This part joins a camera yoke to the damped plate above it on a drone's nose. Heights count down from the plate's underside, and plan positions from its centre. M2 screws come down through the plate at (±12.5, ±21). Damper heads, 7.6 across, hang 2.2 below it at (±20.7, ±20.7). The yoke's head is a block 52 wide, 18 deep and 8.3 high that slides up from below until it meets the plate. It is centred 2 mm forward and has an M2 thread in each end, 5.3 down. Less than 50 g hangs here, or about 2.3 N at full thrust without payload. Output is 100 aircraft a year, flown in dry air.

The yoke should come off alone, so it slides into a close opening of 52.2 × 18.2, and a screw from each side holds it. The body is as high as the yoke's head, 8.3 mm, and 63 × 50 in plan. PA12 printed in powder suits these pockets at such a small load; it is dyed black.

The four inserts for the plate's screws go in from below and stop under 1.3 mm of nylon, so the screws pull them into the material and not out of it. Corner pockets 3.2 deep leave 1 mm under the damper heads.

Small bosses carry the side screws' heads out to x = ±34. There a stock 10 mm screw reaches 2 mm into the yoke's thread. Two pockets, open upward with 1.5 mm floors, take out weight in front of and behind the yoke.

The part in CadQuery (millimetres):

```python
"""Gimbal ring. Heights count up from its own underside, so the plate's underside is at z = 8.3. Forward is -y."""

import cadquery as cq

PLAY = 0.2  # in printed sockets
LEAD_IN = 0.4
CLEAR = {1.7: 2, 2: 2.3, 2.2: 2.5, 2.5: 2.9, 3: 3.4}
INSERT_LENGTH = {2: 2.5, 2.5: 4, 3: 6}
GIMBAL_Y = -88
DAMPER_PITCH = 41.4
RING, MOUNT_CORNER, RING_H, RING_SCREWS, RING_SEAT = ((31.5, 13), (25, 25)), 5, 8.3, (25, 42), 4.5
RING_RIB_X = 14.4
RING_RIB = (3.6, 2, 4)
SIDE_SCREW_Z, SIDE_BOSS = 3, 2.5
TILT_Y = -90
YOKE_WIDTH = 52
YOKE_DEPTH = 18
SIDES = (1, -1)


def grid(x, y):
    """The four corners of a rectangle x by y."""
    return [(i * x / 2, j * y / 2) for i in SIDES for j in SIDES]


def rounded_blocks(points, width, height, radius, z, amount):
    return (
        cq.Workplane("XY", origin=(0, 0, z))
        .pushPoints(points)
        .rect(width, height)
        .extrude(amount)
        .edges("|Z")
        .fillet(radius)
    )


def side_cylinder(side, d, depth):
    """A cylinder from a side screw's head into the work."""
    return (
        cq.Workplane("YZ", origin=(side * (RING[0][0] + SIDE_BOSS), TILT_Y - GIMBAL_Y, SIDE_SCREW_Z))
        .circle(d / 2)
        .extrude(-side * depth)
    )


def square_socket(width, height, depth):
    room = cq.Workplane("XY").box(width, height, depth, centered=(True, True, False)).translate((0, 0, -depth))
    lead_in = (
        cq.Workplane("XY", origin=(0, 0, -LEAD_IN))
        .rect(width, height)
        .workplane(offset=LEAD_IN)
        .rect(width + 2 * LEAD_IN, height + 2 * LEAD_IN)
        .loft()
    )
    return room.union(lead_in).rotate((0, 0, 0), (1, 0, 0), 180)


def mount_outline(quarter):
    half = [*quarter, *[(-x, y) for x, y in reversed(quarter)]]
    return [*half, *[(-x, -y) for x, y in half]]


ring = (
    cq.Workplane("XY")
    .polyline(mount_outline(RING))
    .close()
    .extrude(RING_H)
    .edges("|Z")
    .fillet(MOUNT_CORNER)
    .faces("<Z")
    .edges()
    .chamfer(0.6)
)
for side in SIDES:
    ring = ring.union(side_cylinder(side, 4.4, SIDE_BOSS + 1))

# ribs beside the dampers
ring = ring.union(rounded_blocks(grid(2 * RING_RIB_X, 2 * RING[1][1]), *RING_RIB[:2], 0.8, 0.6, RING_RIB[2]))

# room for the dampers' heads
ring = ring.cut(rounded_blocks(grid(DAMPER_PITCH + 6, DAMPER_PITCH + 6), 15, 15, 4.5, RING_H, -3.2))

ring = ring.cut(
    square_socket(YOKE_WIDTH + PLAY, YOKE_DEPTH + PLAY, RING_H).translate((0, TILT_Y - GIMBAL_Y, 0))
)

# pockets that lighten it
ring = ring.cut(rounded_blocks([(0, 15.5)], 16, 14, 2, RING_H, 1.5 - RING_H))
ring = ring.cut(rounded_blocks([(0, -17.7)], 16, 10, 2, RING_H, 1.5 - RING_H))

for d, top in ((CLEAR[2], RING_SEAT + RING_H), (2 + 1, RING_SEAT + INSERT_LENGTH[2]), (4.6, RING_SEAT)):
    ring = ring.cut(cq.Workplane("XY").pushPoints(grid(*RING_SCREWS)).circle(d / 2).extrude(top))

for side in SIDES:
    ring = ring.cut(side_cylinder(side, CLEAR[2], 10))

result = ring
```
